- Datum: x from the cabinet's middle, y back from the shroud's front, in mm.
- Job: the shelf in a dryer's welded frame that holds the pressure chamber and CO2 valves.
- Room: x ±240, y 10.5 to 814.5. 30 mm tubes support all edges, 417 apart across.
- Chamber: Ø241, 32 kg, at (-51, 231), on four Ø20 spacers for M8, circle 212, at 45°. Its hoses descend within radius 80.
- Four valve stations, (180, 130), (180, 234), (180, 338), (-190, 338): outlet there, 16 mm hexagon; 14 mm tube nut 72 behind; M4 at (+10, +52) and (-10, +28). Each slides up to ±4 in y.
- Filter blocks, y 480 and 670: tube nuts or plugs at x 190, 150, 113; M5 at 170, 132.
- Manifold: nuts (21, 490), (-39, 490), (21, 458); tubes (21, 532), (68, 490); M5 (-9, 490), (-69, 490).
- Lid sensor (-157, 231); shroud bracket, M5, (±120, 760).
- Cables rise within x -185 to 65, y 585 to 700.
- Yearly: 40.

The chamber's weight sets the thickness. Its 32 kg, or 314 N, in the middle of a 417 mm span gives 314 × 417/4 = 32.7 N·m. Suppose only the 241 mm strip under the chamber carried that. The 176 mm opening leaves 65 mm of it, and at 5 mm thickness the stress is 32,700/271 = 121 MPa, about half the yield of S235. The rest of the plate helps, so 5 mm is enough. S235 also welds to the frame.

The opening lets hoses, probe and drain go straight down and stops 8 mm short of the spacers.

Each valve station has to slide until its needle meets the hole in the deck above. Its screws and inlet nut therefore get slots with 8 mm of travel, and its outlet a 28 mm hole. The outlet's 16 mm hexagon measures 18.5 mm over its corners and needs 26.5 mm with the travel. In a 26 mm hole, a corner that points along y would strike the plate 0.24 mm before the end; 28 mm leaves it 0.76 mm to spare. Filter blocks and manifold stay put, so they have round holes: 20 mm for nuts, 12 for bare tubes and 5.5 for screws.

Cables share one 260 × 156 mm window. With so many openings and forty plates a year, I have it laser-cut. Only the shroud bracket's two M5 holes are tapped.

The model, in CadQuery:

```python
"""Bed plate."""

import cadquery as cq

M4, M5, M8 = (4, 0.7), (5, 0.8), (8, 1.25)
CLEAR = {M4: 4.5, M5: 5.5, M8: 9}
WIDTH, DEPTH = 504, 816
SHEET = 1.5  # thickness of the cabinet's panels round the frame
PURGE_FILTER_Y = 480
INLET_Y = 670
SHROUD_SCREW_X = 120
SHROUD_FOOT_Y = 760
OVERHANG = 9
SIDE_X = WIDTH / 2 - OVERHANG
REAR_Y = DEPTH - OVERHANG
BOX_R = 4
FRAME_PLATE = 5
RIVET_HEAD = 1.5
FRAME_X = SIDE_X - 2 * SHEET - RIVET_HEAD
FRAME_REAR = REAR_Y - 2 * SHEET - RIVET_HEAD
PLATE_FRONT = 15
TUBE_HOLE, NUT_SLOT, FITTING_HOLE, OUTLET_HOLE, CABLE_WAY, CABLE_WAY_AT = 12, 18, 20, 28, (260, 156, 20), (-60, 648)
STATION_SLIDE = 4  # slots let a valve station slide so far each way, until its needle stands under the deck's hole
CHAMBER_X, CHAMBER_Y = -51, 231
STUD_CIRCLE = 212
SWIRL_X = 72
BED_OPENING = 176
KNOB_X, KNOB_Y, KNOB_PITCH, SLOW_KNOB_X = 180, 130, 104, -190
STATIONS = {"bleed": (KNOB_X, KNOB_Y), "purge": (KNOB_X, KNOB_Y + KNOB_PITCH),
            "fill": (KNOB_X, KNOB_Y + 2 * KNOB_PITCH), "slow fill": (SLOW_KNOB_X, KNOB_Y + 2 * KNOB_PITCH)}
NEEDLE_SIDE = 14
VALVE_L = 40
VALVE_SCREWS = ((10, 12), (-10, -12))
NIPPLE_HEX = 6
VALVE_OFF = NEEDLE_SIDE + NIPPLE_HEX + VALVE_L / 2  # from a needle to its solenoid valve
ELBOW_UP = 12
BLOCK, BLOCK_X, BLOCK_PORTS, BLOCK_SCREWS = (110, 30, 56), 235, (-45, -85), (-65, -103)  # filter blocks
MANIFOLD, MANIFOLD_Y, MANIFOLD_PORTS, MANIFOLD_SCREWS = (130, 40, 50), 490, (40, -20), (10, -50)
MANIFOLD_X = CHAMBER_X + SWIRL_X - MANIFOLD_PORTS[0]
SAFETY_OUT = 22  # from the manifold to the outlet of relief valve and disc holder

valve_screws = [(x + u, y + VALVE_OFF + v) for x, y in STATIONS.values() for u, v in VALVE_SCREWS]
valve_nuts = [(x, y + VALVE_OFF + VALVE_L / 2 + ELBOW_UP) for x, y in STATIONS.values()]

block_fittings = [(BLOCK_X + x, y) for y in (PURGE_FILTER_Y, INLET_Y) for x in (*BLOCK_PORTS, -BLOCK[0] - ELBOW_UP)]
block_screws = [(BLOCK_X + x, y) for y in (PURGE_FILTER_Y, INLET_Y) for x in BLOCK_SCREWS]

manifold_fittings = [(MANIFOLD_X + x, MANIFOLD_Y) for x in MANIFOLD_PORTS]
let_down = (MANIFOLD_X + MANIFOLD_PORTS[0], MANIFOLD_Y - MANIFOLD[1] / 2 - ELBOW_UP)
relief = (MANIFOLD_X + MANIFOLD_PORTS[0], MANIFOLD_Y + MANIFOLD[1] / 2 + SAFETY_OUT)
disc = (MANIFOLD_X + MANIFOLD[0] / 2 + SAFETY_OUT, MANIFOLD_Y)
manifold_screws = [(MANIFOLD_X + x, MANIFOLD_Y) for x in MANIFOLD_SCREWS]

lid_sensor_way = (CHAMBER_X - STUD_CIRCLE / 2, CHAMBER_Y)

chamber = (
    cq.Workplane("XY", origin=(CHAMBER_X, CHAMBER_Y, 0))
    .circle(BED_OPENING / 2)
    .extrude(FRAME_PLATE)
    .polarArray(STUD_CIRCLE / 2, 45, 360, 4)
    .circle(CLEAR[M8] / 2)
    .extrude(FRAME_PLATE)
)

cable_way = (
    cq.Workplane("XY")
    .moveTo(*CABLE_WAY_AT)
    .rect(CABLE_WAY[0], CABLE_WAY[1])
    .extrude(FRAME_PLATE)
    .edges("|Z")
    .fillet(CABLE_WAY[2])
)

plate = (
    cq.Workplane("XY")
    .moveTo(0, (FRAME_REAR + PLATE_FRONT) / 2)
    .rect(2 * FRAME_X, FRAME_REAR - PLATE_FRONT)
    .extrude(FRAME_PLATE)
    .edges("|Z")
    .fillet(BOX_R)
    .cut(chamber)
    .cut(cable_way)
)

# valve stations
plate = (
    plate
    .pushPoints(list(STATIONS.values()))
    .circle(OUTLET_HOLE / 2)
    .cutBlind(FRAME_PLATE)
    .pushPoints(valve_screws)
    .slot2D(2 * STATION_SLIDE + CLEAR[M4], CLEAR[M4], 90)
    .cutBlind(FRAME_PLATE)
    .pushPoints(valve_nuts)
    .slot2D(2 * STATION_SLIDE + NUT_SLOT, NUT_SLOT, 90)
    .cutBlind(FRAME_PLATE)
)

# filter blocks, manifold and shroud
plate = (
    plate
    .pushPoints(block_fittings + manifold_fittings + [let_down, lid_sensor_way])
    .circle(FITTING_HOLE / 2)
    .cutBlind(FRAME_PLATE)
    .pushPoints([relief, disc])
    .circle(TUBE_HOLE / 2)
    .cutBlind(FRAME_PLATE)
    .pushPoints(block_screws + manifold_screws)
    .circle(CLEAR[M5] / 2)
    .cutBlind(FRAME_PLATE)
    .pushPoints([(-SHROUD_SCREW_X, SHROUD_FOOT_Y), (SHROUD_SCREW_X, SHROUD_FOOT_Y)])
    .circle(M5[0] / 2)
    .cutBlind(FRAME_PLATE)
)

result = plate
```
